Three of these windows go into the side wall of each round floor robot, 300,000 a year in all, and let infrared sensors see obstacles, the dock and the remote control. Radii are from the robot's vertical axis. The wall is 2.4 mm thick and leans 3°, with an outer radius of 150.7 mm at the window's centre; the hole in it is an oval, 28 mm along the rim and 10 mm high. In the two side holes the end toward the robot's rear is bevelled by 36° for the mould's slides, which makes them 1.9 mm longer at the wall's outer face. Inside, the flat face of a black sensor holder, 24.4 mm long and 8.5 mm high, stands at 146.2 mm. It has two light tunnels side by side, 8.2 mm long and 6.1 mm high each, parted by an upright blade 5 mm high and 1.4 mm thick that reaches 4.4 mm outward. The window must not catch on furniture.

To pass infrared and still look dark in a dark wall, the window is moulded in tinted polycarbonate. Its outer face follows the wall's cone, so nothing stands out to catch. The plug is 0.12 to 0.18 mm smaller than the hole all round, most at the face, but for the bevelled ends, and a flange 1.2 mm larger than the hole lies against the wall's inside, shaped to the same cone, where it can be glued. At the bevelled ends a groove stays open beside the plug, 2.1 mm wide at the face, with the flange as its floor; it is sunk and doesn't stand out.

The back is flat, to take the holder's face. A pocket 18.05 mm long and 5.25 mm high at the back leaves about 1.7 mm of pane at the middle. A slot through the pane takes the blade, whose tip ends level with the face to within 0.2 mm; otherwise the sender would light up the receiver through the plastic. Some light can still get round the blade: above and below the slot 2.28 mm of plastic joins the two halves, and the tunnels reach 0.43 mm past the pocket there. With nothing in front of the first samples, the receiver must not respond to the sender; if it does, blade and slot must be made higher.

Without draft the plug's edge, the pocket and the slot would drag in the mould. Each has 1°: the plug narrows toward the face, the pocket and the slot widen toward the back. That takes no more than 0.08 mm a side; pocket and slot share their upper and lower walls, 4.5 mm deep from back to face. The slot is 5.25 by 1.65 mm at the back, which leaves the blade 0.05 mm a side at its tip. One that began at 5.1 by 1.5 mm would narrow to 4.95 by 1.35 mm there, less than the blade's full 5 by 1.4 mm.

The model, in CadQuery:

```python
"""Wall window. Built along x, where it stands in the wall: z is the robot's axis and points down from the robot's top."""

import math
import cadquery as cq

WALL = 2.4
DRAFT = 1  # degrees: the plug's edge, the pocket and the slot
BODY_R = 152
LIP_Z = 43.5
LEAN = 3
EYE_Z = 18
EYE_W = 28
EYE_H = 10
EYE_R = 146.2
TUNNEL = (6.1, 8.2)
SEPTUM = (5, 1.4, 4.4)


def tan(degrees):
    return math.tan(math.radians(degrees))


def window_pocket(back, face):
    """The room for the holder's light and blade: a pocket that leaves a thin pane, and a slot through it for the blade. Both widen toward the back."""
    wide, thick = SEPTUM[0] + 0.25, SEPTUM[1] + 0.25  # at the back; the draft leaves 0.1 of play at the blade's tip
    plane = cq.Workplane("YZ", origin=(back, 0, EYE_Z))
    outline = cq.Sketch().rect(2 * TUNNEL[1] + thick, wide).vertices().fillet(1)
    pocket = plane.placeSketch(outline).extrude(face - 1.4 - back, taper=DRAFT)
    blade_slot = plane.rect(thick, wide).extrude(face + 1 - back, taper=DRAFT)
    return pocket, blade_slot


def shell_wall(inset=0):
    radius = BODY_R - inset
    return cq.Workplane(obj=cq.Solid.makeCone(radius - LIP_Z * tan(LEAN), radius, LIP_Z))


def eye_prism(grow, angle):
    """The eye's outline, true to size at EYE_R, extruded to BODY_R; it narrows on the way by the draft angle."""
    return (
        cq.Workplane("YZ", origin=(EYE_R, 0, EYE_Z))
        .slot2D(EYE_W + 2 * grow, EYE_H + 2 * grow)
        .extrude(BODY_R - EYE_R, taper=angle)
    )


plug = eye_prism(-0.1, DRAFT).intersect(shell_wall())
flange = eye_prism(1.2, 2).intersect(shell_wall(WALL))  # flange behind the wall
window = plug.union(flange)
for room in window_pocket(EYE_R, EYE_R + SEPTUM[2] - 0.2):
    window = window.cut(room)

result = window
```
